- Turns with the output shaft of a dish motor, ±75 degrees. It carries two adjustable limit lugs and tells a switch which side of zero the dish is on.
- Datum: shaft axis, angles from the shaft's flat.
- Shaft seat: 23 mm with a flat 10.3 mm from the axis, 1.4 mm long, so that a 1.5 mm disc is clamped between a collar and a wheel hub.
- Lugs: each on an M3 screw at 27 mm radius, set anywhere from 15 to 65 degrees on its side. Two 2.9 mm pegs, 8.5 degrees either side of the screw, keep it straight.
- Zero switch at 180 degrees, level with the disc: plunger tip of 0.8 mm radius, 27.9 mm from the axis when free; trips after 0.8 mm, bottoms at 2.1 mm.
- Only switch forces, a few newtons.
- Closed, greased case; 30,000 a year.

The loads are a few newtons, so what counts is that flat, slots and cam agree in angle. A compound die pierces and blanks all of them in one stroke from 1.5 mm aluminium 5052, which won't rust if the case sweats.

The D-shaped hole has 0.05 mm of play on the shaft's seat and flat. Two arc slots, 3.2 mm wide at 27 mm radius, run from 6.5 to 73.5 degrees on each side. That covers 50 degrees of adjustment plus the pegs. The sector around them reaches 31 mm and leaves 2.4 mm of metal outside each slot.

The opposite edge is the zero cam. At 26.5 mm radius it clears the free plunger by 1.4 mm, and at 29.3 mm it presses it 1.4 mm, past the trip point and short of the end. The ramp between them trips the switch at zero.

CAD program (CadQuery, mm):

```python
"""Stop disc. Keyed on the shaft's flat; each limit stop slides in an arc slot."""

import math
import cadquery as cq


def cos(a):
    return math.cos(math.radians(a))


def polar(r, a):
    return r * cos(a), r * math.sin(math.radians(a))


SWING = 75  # east and west
STOP_R, STOP_ANGLE, STOP_ADJUST, STOP_SLOT = 27, 90 - SWING, 50, 3.2
DISC_T, DISC_R, DISC_HALF, DISC_CORNER, DISC_SEAT_D, DISC_FLAT, DISC_PLAY = 1.5, 31, 82, 1, 23, 10.3, 0.05
CAM_LOW, CAM_HIGH, CAM_RAMP = 26.5, 29.3, 30  # the zero cam is high on one side of zero and low on the other
DOG_PEG = 8.5
STOP_SLOTS = [(start - DOG_PEG, start + STOP_ADJUST + DOG_PEG) for start in (STOP_ANGLE, -STOP_ANGLE - STOP_ADJUST)]
PLUNGER_R = 0.8
PLUNGER_OUT = 2.4
PLUNGER_TRIP = 0.8
ZERO_X = -30.3


def disc_arcs():
    """(radius, from, to) of the stop disc's edge: the stops' sector, and the zero cam's two levels, whose ramp trips the switch at zero."""
    ramp = (PLUNGER_TRIP + PLUNGER_R - PLUNGER_OUT - ZERO_X) * cos(CAM_RAMP) - PLUNGER_R
    foot, crest = (180 - CAM_RAMP + math.degrees(math.acos(ramp / r)) for r in (CAM_LOW, CAM_HIGH))
    return [(DISC_R, -DISC_HALF, DISC_HALF), (CAM_LOW, DISC_HALF + 10, foot), (CAM_HIGH, crest, 355 - DISC_HALF)]


def d_bore(d, flat):
    half = math.sqrt((d / 2) ** 2 - flat**2)
    return (
        cq.Workplane("XY")
        .moveTo(flat, -half)
        .lineTo(flat, half)
        .threePointArc((-d / 2, 0), (flat, -half))
        .close()
    )


def arc_slot(r, start, end, width):
    inner, outer, middle = r - width / 2, r + width / 2, (start + end) / 2
    return (
        cq.Workplane("XY")
        .moveTo(*polar(outer, start))
        .threePointArc(polar(outer, middle), polar(outer, end))
        .tangentArcPoint(polar(inner, end), relative=False)
        .threePointArc(polar(inner, middle), polar(inner, start))
        .tangentArcPoint(polar(outer, start), relative=False)
        .close()
    )


arcs = disc_arcs()
blank = cq.Workplane("XY").moveTo(*polar(*arcs[0][:2]))
for (r, start, end), following in zip(arcs, arcs[1:] + arcs[:1]):
    blank = blank.threePointArc(polar(r, (start + end) / 2), polar(r, end)).lineTo(*polar(*following[:2]))

disc = blank.close().extrude(DISC_T).edges("|Z").fillet(DISC_CORNER)
for start, end in STOP_SLOTS:
    disc = disc.cut(arc_slot(STOP_R, start, end, STOP_SLOT).extrude(DISC_T))
disc = disc.cut(d_bore(DISC_SEAT_D + 2 * DISC_PLAY, DISC_FLAT + DISC_PLAY).extrude(DISC_T))

result = disc
```
